Two small servo motors that drive a robot's wrist are mounted on this plate, which also closes the gear case in front of them; case, plate and motors all turn with the forearm at up to 280°/s. From the forearm's axis, seen from the motors' side, the motors sit at (0, 40) and (0, −40), each with a 60 mm pilot 2.5 mm high, four M5 screws on a 75 mm circle and a pinion 27.2 mm across, and must shift 0.2 mm each way to set the gears. Four shaft ends run in 22 × 6 mm bearings at (±31.5, 0), (39.4, 35.5) and (−39.4, −35.5), which stand 6 mm out from the case's rim, with tooth loads up to 370 N. The two shafts at (±31.5, 0) are held endways at the wrist, so their bearings must slide in their seats as the arm warms and cools. The case is 145 × 152 mm, with M5 threads at (±41, ±70) and two 5 mm dowels at 64 mm radius, at 138° and 318°. We need 1,200 plates a year.

The plate moves with the forearm, so it is aluminium. It is flat on both sides and full of bores that must agree with each other, which suits milling from 6061 plate; a casting would need the same machining.

Thickness comes from two pairs of seats that overlap in plan. A bearing seat takes 6.3 mm from the front and a motor pilot 3 mm from the back. At 16 mm overall, 6.7 mm of metal stays between them.

- Pilot seats are 60.4 mm wide, which gives each motor its 0.2 mm of shift.
- A 30 mm hole under each lets the motor go in with its pinion on.
- Bearing seats are 6.3 mm deep, so the two outer shafts have 0.3 mm of end play, and the bearings of the other two have 0.3 mm to slide back.
- The outline follows the case and swells round the two outer bearings.

The four plate screws pass beside the motors, so a motor can come off while the plate stays on.

The part in CadQuery (millimetres):

```python
"""Motor plate. The origin lies on the forearm's axis (axis 4), 112 mm in front of the case's rim.
z runs toward the motors, which drive the wrist's axes 5 and 6."""

import math
import cadquery as cq

LEAD_IN = 0.5
FLOAT = 0.3
PITCH = {5: 0.8}
CLEAR = {5: 5.5}


def polar(radius, angle, about=(0, 0)):
    return (about[0] + radius * math.cos(math.radians(angle)), about[1] + radius * math.sin(math.radians(angle)))


def ring(radius, count, start=0, about=(0, 0)):
    return [polar(radius, start + 360 * k / count, about) for k in range(count)]


def corners(x, y, *radius):
    return [(i * x, j * y, *radius) for i, j in ((1, 1), (-1, 1), (-1, -1), (1, -1))]


WRIST_FIRST_CENTRES, WRIST_SECOND_CENTRES = 0.8 * (31 + 68) / 2, 0.8 * (15 + 76) / 2  # axes 5 and 6
MOTOR_SHIFT = 0.2  # how far a motor can be moved each way in its seat
SMALL_RACE_D = 22
SMALL_PILOT = 60
SMALL_BOLT_R = 37.5
SMALL_PINION_WAY = 30
CASE_SEAM = 112
WRIST_MOTOR_FACE = 128
DRIVE_X = 31.5  # the two drive shafts lie this far each side of axis 4
WRIST_MIDDLE = polar(WRIST_SECOND_CENTRES, 77.5, (DRIVE_X, 0))
WRIST_MOTOR = polar(WRIST_FIRST_CENTRES, 173.5, WRIST_MIDDLE)
CASE = [*corners(37, 62, 14), *corners(DRIVE_X, 1, 36), *corners(*WRIST_MIDDLE, 33)[::2]]  # it swells round the two first wheels
CASE_BOLTS, CASE_DOWELS = corners(41, 70), ring(64, 2, 138)


def tangents(discs):
    """The arcs of a band stretched round discs (x, y, r): x, y, r, first and last angle."""
    outmost = [max(discs, key=lambda d: d[0] * math.cos(a) + d[1] * math.sin(a) + d[2]) for a in (math.radians(k / 2 + 0.2) for k in range(720))]
    rim = [d for k, d in enumerate(outmost) if d != outmost[k - 1]]
    turns = [math.degrees(math.atan2(b[1] - a[1], b[0] - a[0]) - math.acos((a[2] - b[2]) / math.dist(a[:2], b[:2]))) for a, b in zip(rim, rim[1:] + rim[:1])]
    return [(*d, turns[k - 1], turns[k - 1] + (turns[k] - turns[k - 1]) % 360) for k, d in enumerate(rim)]


def band(discs, z=0):
    """That band as a closed outline at height z."""
    arcs = tangents(discs)
    x, y, r, _, end = arcs[-1]
    outline = cq.Workplane("XY", origin=(0, 0, z)).moveTo(*polar(r, end, (x, y)))
    for x, y, r, a0, a1 in arcs:
        start, middle, end = (polar(r, a, (x, y)) for a in (a0, (a0 + a1) / 2, a1))
        outline = outline.lineTo(*start).threePointArc(middle, end)
    return outline.close()


def spun(points, spots):
    """Solids of revolution about z through (radius, z), one at each spot."""
    solid = cq.Workplane("XZ").polyline(points).close().revolve(360, (0, 0, 0), (0, 1, 0)).val()
    return cq.Workplane("XY").pushPoints(spots).eachpoint(lambda place: solid.moved(place))


def both(spot):
    """A place in the axis 5 drive, and its twin in the axis 6 drive."""
    return [(s * spot[0], s * spot[1]) for s in (1, -1)]


DRIVE_SEATS = both((DRIVE_X, 0))
POINT = math.tan(math.radians(20))

# bearings 6900, with their relief
race_r = SMALL_RACE_D / 2
race_floor = CASE_SEAM + 6 + FLOAT
bearings = spun(
    [
        (0, CASE_SEAM),
        (race_r + LEAD_IN, CASE_SEAM),
        (race_r, CASE_SEAM + LEAD_IN),
        (race_r, race_floor),
        (17 / 2, race_floor),
        (17 / 2, CASE_SEAM + 7),
        (0, CASE_SEAM + 7),
    ],
    DRIVE_SEATS + both(WRIST_MIDDLE),
)

# dowels
dowel_r = 5 / 2
dowel_floor = CASE_SEAM + 7
dowels = spun(
    [
        (0, CASE_SEAM),
        (dowel_r, CASE_SEAM),
        (dowel_r, dowel_floor),
        (dowel_r - 0.1, dowel_floor),
        (dowel_r - 0.1, dowel_floor + 1),
        (0, dowel_floor + 1 + (dowel_r - 0.1) * POINT),
    ],
    CASE_DOWELS,
)

# ways for the motor pinions, and motor pilots
pilot_r = SMALL_PILOT / 2 + MOTOR_SHIFT
pilot_floor = WRIST_MOTOR_FACE - 3
motors = spun(
    [
        (0, CASE_SEAM),
        (SMALL_PINION_WAY / 2, CASE_SEAM),
        (SMALL_PINION_WAY / 2, pilot_floor),
        (pilot_r, pilot_floor),
        (pilot_r, WRIST_MOTOR_FACE - LEAD_IN),
        (pilot_r + LEAD_IN, WRIST_MOTOR_FACE),
        (0, WRIST_MOTOR_FACE),
    ],
    both(WRIST_MOTOR),
)

# motor screws
thread_r = 5 / 2
core = thread_r - PITCH[5] / 2
thread_floor = WRIST_MOTOR_FACE - 9.5
core_floor = thread_floor - 2 * PITCH[5]
motor_screws = spun(
    [
        (0, WRIST_MOTOR_FACE),
        (thread_r, WRIST_MOTOR_FACE),
        (thread_r, thread_floor),
        (core, thread_floor),
        (core, core_floor),
        (0, core_floor - core * POINT),
    ],
    [b for m in both(WRIST_MOTOR) for b in ring(SMALL_BOLT_R, 4, 45, m)],
)

result = (
    band(CASE, CASE_SEAM)
    .extrude(WRIST_MOTOR_FACE - CASE_SEAM)
    .faces(">Z")
    .workplane(origin=(0, 0, WRIST_MOTOR_FACE))
    .pushPoints(CASE_BOLTS)
    .hole(CLEAR[5])
    .cut(bearings)
    .cut(dowels)
    .cut(motors)
    .cut(motor_screws)
)
```
